Between the turning output flange of a robot joint and its fixed housing there is a gap that must keep out steam, milk splashes and wiping water to IP54. Measured from the joint's output face, the flange's rim is at z = 3.5 and the housing's mouth at z = 8, a flat land from 112.6 to 116 mm across. A smooth plastic ring of 112.4 mm outside diameter turns with the flange and carries this seal. The joint turns at up to 180°/s, a full turn either way, and the rubbing face is greased. While the screws behind the gap are tightened, the seal must wait beside it on the flange and the link that the flange is screwed to, both 116 mm across; on the housing, a side branch leaves only 1 mm of free barrel. The yearly need is 9,000.

A closed ring that has to pass over 116 mm and then grip 112.4 mm must stretch, so it is moulded in NBR, which also stands the grease. The bore is moulded at 110.9 mm. On its seat the ring is stretched by 1.4% and holds itself without glue; parked on the flange and the link it is stretched by 4.6%.

The body fills z = 3.5 to 7 and stays 1 mm clear of the mouth, so it never rubs. Only a lip does. It is 0.9 mm thick at its tip, leans outward and reaches z = 8.3, so the mouth bends it by 0.3 mm. A leaning lip bends where an upright one would be squeezed, which keeps the drag low.

Stretched on, the tip lies between about 114.2 and 116 mm across, inside the mouth's land. At 180°/s it rubs at only 0.18 m/s.

The model, in build123d:

```python
"""Large flat ring."""

import math
from build123d import *

SHOULDER_HEIGHT = 89.16
UPPER_ARM_OFFSET = 135.85
BASE_H = 22


class Joint:
    """What both sizes share, and the heights of the stack behind the motor."""
    stock, draft, wall_draft = 0.5, 0.7, 1.5  # die casting
    pilot_depth, pilot_play, side_screw_z, side_slot = 4, 0.04, 2.7, 3.1
    close_play, seat_play, bearing_grip, seal_grip, grommet_grip, stretch = 0.02, 0.01, 0.003, 0.1, 0.25, 0.75  # on the radius
    flat_play = 0.08  # between each of the shaft's flats and the wave generator's
    preload_h = 0.9  # the wave washer that lets the front bearing float, as fitted
    ledge_t, ledge_w, clamp_t, nip, clamp_land = 1, 1.5, 1, 0.1, 3  # the rear bearing locates the shaft both ways: a ring clamps it on the plate's ledge
    seal_lip, seal_press = 1, 0.3  # the flat ring's lip, and how far the housing's mouth bends it
    lip, bead, gasket, squeezed = 3, 1.5, 2.5, 1.7  # the foam takes up the tolerance of the standoffs
    shim, gap, star_teeth, wave_turns = 0.5, 0.5, 3, 3
    spigot, disc, head, ring = 1.5, 1, 3, 1.6
    middle_standoff, board = 10, 1.6
    post_thread = 7

    def __init__(self):
        self.seat = Plane((0, 0, self.seat_z)).rotated((0, -self.slope, 0))  # where the lid bears
        self.rim_plane = self.seat.offset(-self.squeezed)
        self.bolt_slot, self.side_slot_r = self.bolt + 0.3, self.r - 16.5
        self.seat_r, self.journal_r = self.bearing_r + self.seat_play, self.shaft_r + self.bearing_grip  # H7 and k5
        self.flat_r = self.cam_flats / 2 - self.flat_play
        self.plate_top = self.plate_z + self.plate_t
        self.front_bearing_z = self.front_seat_z + self.preload_h
        self.clamp_z, self.clamp_r = self.rear_bearing_z + self.bearing_w, self.clamp_screw_r + self.clamp_land
        self.lower_clip_z = self.clamp_z + self.shim
        self.wave_z = self.lower_clip_z + self.clip_t
        self.star_z = self.wave_z + self.wave_h + self.shim
        self.upper_clip_z = self.star_z + self.star_t + self.shim
        self.groove_w, self.grooves = self.clip_t + 0.1, (self.lower_clip_z, self.upper_clip_z - 0.1)
        self.flats_z, self.hub_z = self.star_z - self.shim - self.gap, self.upper_clip_z + self.clip_t
        self.mount_z = self.plate_top + self.lower_standoff
        self.mount_top = self.mount_z + self.mount_t
        self.shaft_end = self.mount_z - self.head - self.gap
        self.ring_z = self.mount_top + self.head + 0.8
        self.tube_end = self.ring_z + self.ring
        self.board_z = self.mount_top + self.middle_standoff
        self.board_top = self.board_z + self.board
        self.pin_head = self.star_z - self.gap - self.plate_top
        self.stroke = self.star_t + 2 * self.gap
        self.spring_z = self.plate_top - self.pin_stem - self.spring_fitted
        self.cord_room = 0.75 * self.cord  # depth of an O-ring's groove

    def on_seat(self, r, rise=0.0):
        """An oval round the barrel, parallel to the lid's seat: x and z of its back, x and z of its front, and its half width."""
        fall = r * math.tan(math.radians(self.slope))
        return -r, self.seat_z + rise - fall, r, self.seat_z + rise + fall, r


class Large(Joint):
    name, r, wall, gate = "Large", 58, 3.2, 23
    branch_z = SHOULDER_HEIGHT - BASE_H
    branch_x = UPPER_ARM_OFFSET - branch_z
    mouth_z, seat_z, slope, top = 8, 108, 21, 140
    crotches, blend = (1, 1), 24
    # connection: five M4 to a side
    bolt, bolt_r, bolts, bolt_length, bolt_thread = 4, 50.5, (30, 60, 90, 120, 150, 210, 240, 270, 300, 330), 12, 9
    hexagon, hex_head, washer_r, washer_t = 7, 2.8, 4, 0.8
    rim, pilot_r, pilot_bore, keyhole, twist, rib = 3.5, 46, 43, 8.6, 9, 8
    slide_r, slide_top, mouth_depth = 54.7, 10, 15
    # lid
    lid_rows = (-56.5, 108, 57.5, 133, 57), (-55, 126, 56.5, 136.3, 55.5), (-50, 128, 54, 136.8, 52), (-40, 129, 48, 136.5, 44)
    lid_room = (-54, 108, 55, 131.5, 54.5), (-52.5, 124, 54.3, 133.8, 53), (-48.5, 125.6, 52.5, 134.2, 50.5), (-40, 126.5, 48, 134, 44)
    lid_wall, panels = 2.5, ()
    post_r, posts, upper_standoffs, lower_standoff = 48, (45, 135, 225, 315), (10, 5, 5, 10), 18
    # strain wave gear size 25
    gear_r, gear_z, spline_r, spline_w, teeth_r, race_r, race_z, hat_z, bulkhead_z = 55, 11, 42.5, 10, 31.5, 43, 22, 41, 44
    gear_screw_r, gear_screws, gear_screw_length, gear_thread = 51, tuple(range(15, 360, 30)), 30, 9.5
    out_screw_r, out_screws, out_screw_length, out_screw_z = 38.5, tuple(range(15, 360, 30)), 30, 4
    hub_r, grease_r, rib_top = 45, 22, 59
    cord, cord_groove, flange_o_ring, housing_o_ring = 1.5, 2, 66, 92  # the O-rings that close the grease room
    # motor, its shaft in two 6805 bearings, and the wire tube
    shaft_r, shaft_bore, nose_r, cam_r, cam_flats, rotor_bore = 12.5, 9.5, 11, 12, 22.4, 14
    nose_groove_r, preload_t, preload_free = 10.5, 0.4, 1.9  # 40 N on the bearings
    bearing, bearing_r, inner_ring_r, bearing_w, front_seat_z, rear_bearing_z = "6805", 18.5, 14.4, 7, 40, 75
    clamp_bore, clamp_screw_r, clamp_screws = 17, 24, (45, 135, 225, 315)  # the gear pulls or pushes the shaft with up to 120 N
    seal_r, seal_w, seal_z, nose_seal_r, floor_z = 16, 4, 34, 14, 48
    stator_r, stator_bore, stack_z, stack, winding = 38, 26.5, 51.5, 22, 3  # 1.5 N m ask 16 kPa of its air gap; the potted tooth coils have short ends
    plate_r, plate_z, plate_t, plate_hub_r, notch_r = 53, 80, 4, 22.5, 10
    tube_r, tube_bore, tube_seat = 8.5, 7, 8
    # brake: 385 N on the star, which runs greased (friction 0.10 to 0.15) and slips at 1.15 to 1.7 N m. At the joint that is 116 N m at the least,
    # and 165 to 250 N m with the gear's friction; the loaded shoulder needs 98, and the gear bears 284
    clip_t, groove_r, washer_out, washer_flats = 1.2, 11.95, 17.5, 23.4
    wave_b, wave_t, wave_h, wave_free = 4.2, 0.65, 3.5, 6  # 155 N/mm: 0.2 of wear costs 8%
    star_r, star_t, spoke_root, spoke_knee, root_fillet = 40, 1.4, 9, 3, 6  # stopped dead from full speed (0.21 J), a spoke takes 800 N and 1060 MPa
    tip_angle, tip_r = 22, 0.8
    pin_r, pin_angle, pin_d, pin_head_d, pin_stem = 42.5, 105, 6, 14, 20
    spring_d, spring_wire, spring_coils, spring_fitted, spring_free = 5.5, 0.5, 7, 9, 12.5  # 2.5 N lift the pin between two spokes; up, a hot solenoid beats its 0.8 N
    solenoid_r, solenoid_top, solenoid_ear, plunger_r = 5.5, 9, (-6, 8.5), 1.5
    # encoders and board
    disc_r, mount_r, mount_t, board_r, rise_r, board_hole, board_notch_r = 27, 43.5, 2, 49, 47.5, 7, 51.5
    guard_r, guard_w = 43, 14  # the guard between the motor's leads and the star
    pegs = (30.2, 200), (26.3, 0)  # radius and angle of the two supply sockets' pegs
    motor_angle, motor_head_angle, output_head_angle = 270, 70, 175
    rated, peak, wire_grip = 108, 150, 1.5
    motor_wire, motor_pitch, motor_amps, lead_r, tie_r = "AWG16 PTFE", 2.4, 12, 47.5, 47.7
    lengths = {"motor": (29, 31), "brake": 10, "motor encoder": 38, "output encoder": 34, "tie": 30, "grommet": 25, "twist": 245}  # free lengths of the leads


LARGE = Large()
SLIDE_WALL = 1.5


def half_section(*corners):
    """Half section through corners (r, z). A third number chamfers that corner, or rounds it if negative."""
    with BuildSketch() as sketch:
        Polygon(*[c[:2] for c in corners], align=None)
        for r, z, size in (c for c in corners if len(c) > 2):
            corner = sketch.vertices().sort_by_distance((r, z, 0))[0]
            chamfer(corner, size) if size > 0 else fillet(corner, -size)
    return Plane.XZ * sketch.sketch


def turned(*corners):
    with BuildPart() as piece:
        revolve(half_section(*corners), Axis.Z)
    return piece.part


def flat_ring_section(s):
    """From the bore's foot round the outside to the bore's top."""
    inner, outer, top, tip = s.slide_r + SLIDE_WALL - s.stretch, s.r - s.stretch / 2, s.mouth_z - s.seal_lip, s.mouth_z + s.seal_press
    return (inner, s.rim), (outer, s.rim), (outer, top), (inner + 1.1, top), (inner + 1.8, tip - 0.3), (inner + 1.8, tip), (inner + 0.9, tip), (inner, top)


s = LARGE

result = turned(*flat_ring_section(s))
```
